This part carries and clamps one pivot of a hand-tilted welding head, on a 2.5 mm upright with an 18.2 mm hole and three 4.5 mm holes on a 28 mm circle at 30, 150 and 270 degrees from the rear upward. Measured inward from the upright's inner face, the head's flange lies at 8.2 mm and carries a cone 30.5 mm across at its root, 3 mm long and at 30 degrees to the axis, while its 9.92 mm journal runs on through the upright; a 5 mm pin at 9 mm radius ends at 1.2 mm and must be stopped at 285 and 15 degrees, 90 degrees of tilt apart. A lever pulls the cone outward with 2 kN against a washer that must bear on this part and not on the upright, one side alone should hold 8.2 N m dry, and the same part serves both hands, 4,000 a year.

Friction has to hold 8.2 N m, so the seat has an internal cone that matches the head's. At 30 degrees, 2 kN becomes 4 kN on the surface: 0.15 x 4,000 N x 14.25 mm = 8.6 N m, and the washer adds 2.1 N m.

I turn it from C45 and blacken it. Cone and 10 mm bore come from one chucking, so journal and cone share an axis. The body is 36 mm across and 7.8 mm thick, which leaves 0.4 mm to the head's flange; the cones meet before the flats do. An 18 mm spigot centres it in the upright and stands 0.7 mm past the sheet for the washer.

A groove 5.2 mm wide and 4 mm deep takes the pin, and its ends are the tilt stops. The groove is symmetrical between two of the M4 threads, so one part fits left and right. The threads are cut before the cone, while the rim is solid.

The model, in build123d:

```python
"""Pivot seat. Z = 0 is the floor of the cone, 4.8 mm inward from the upright's inner face, and z points outward.
X runs through the middle of the groove, which is fitted at 330 degrees from the rear upward."""

from math import cos, degrees, radians, sin, tan
from build123d import *

PIVOT_D = 36
JOURNAL_D = 10
SEAT_T = 4.8
SEAT_L = 8
SPIGOT_D = 18
SEAT_SCREW_R = 14
CONE_D = 30
CONE_L = 3
CONE_ANGLE = 30
STOP_D = 5
STOP_R = 9
STOP_GROOVE = 5.2
STOP_DEPTH = 4
TILT = 90
STOP_ARC = TILT / 2 - degrees((STOP_GROOVE - STOP_D) / 2 / STOP_R)
LOW = Align.CENTER, Align.CENTER, Align.MIN
CUT = Mode.SUBTRACT
Z = Vector(0, 0, 1)


def polar(r, angle):
    return r * cos(radians(angle)), r * sin(radians(angle))


def ring_of(r, count, start=0):
    return [polar(r, start + 360 * k / count) for k in range(count)]


def rod(d, z0, z1, mode=Mode.ADD, at=((0, 0),)):
    """Cylinders along z; with CUT, holes."""
    with Locations(*[(x, y, (z0 + z1) / 2) for x, y in at]):
        Cylinder(d / 2, abs(z1 - z0), mode=mode)


def break_edges(body, size, *rims):
    """Chamfers the circles (diameter, height) about z."""
    circles = body.edges().filter_by(GeomType.CIRCLE)
    chamfer([e for e in circles for d, z in rims if abs(2 * e.radius - d) < 1e-3 and (e.arc_center - Z * z).length < 1e-3], size)


SEAT_HOLES = ring_of(SEAT_SCREW_R, 3, 60)


def friction_cone(z, proud, mode=Mode.ADD):
    """From its wide end at z, which stands so far proud of the seat's mouth."""
    slope = tan(radians(CONE_ANGLE))
    with Locations((0, 0, z)):
        Cone(CONE_D / 2 + proud * slope, CONE_D / 2 + (proud - CONE_L) * slope, CONE_L, align=LOW, mode=mode)


with BuildPart() as seat:
    rod(PIVOT_D, -CONE_L, SEAT_T)
    rod(SPIGOT_D, SEAT_T, SEAT_L)
    rod(JOURNAL_D, 0, SEAT_L, CUT)
    friction_cone(-CONE_L, 0, CUT)
    break_edges(seat, 0.5, (PIVOT_D, -CONE_L), (PIVOT_D, SEAT_T), (SPIGOT_D, SEAT_L), (JOURNAL_D, 0))
    rod(4, -CONE_L, SEAT_T, CUT, SEAT_HOLES)
    with BuildSketch():  # its ends stop the tilt at 0 and 90 degrees
        with BuildLine(mode=Mode.PRIVATE):
            path = CenterArc((0, 0), STOP_R, -STOP_ARC, 2 * STOP_ARC)
        SlotArc(path, STOP_GROOVE)
    extrude(amount=STOP_DEPTH, dir=Z, mode=CUT)

result = seat.part
```
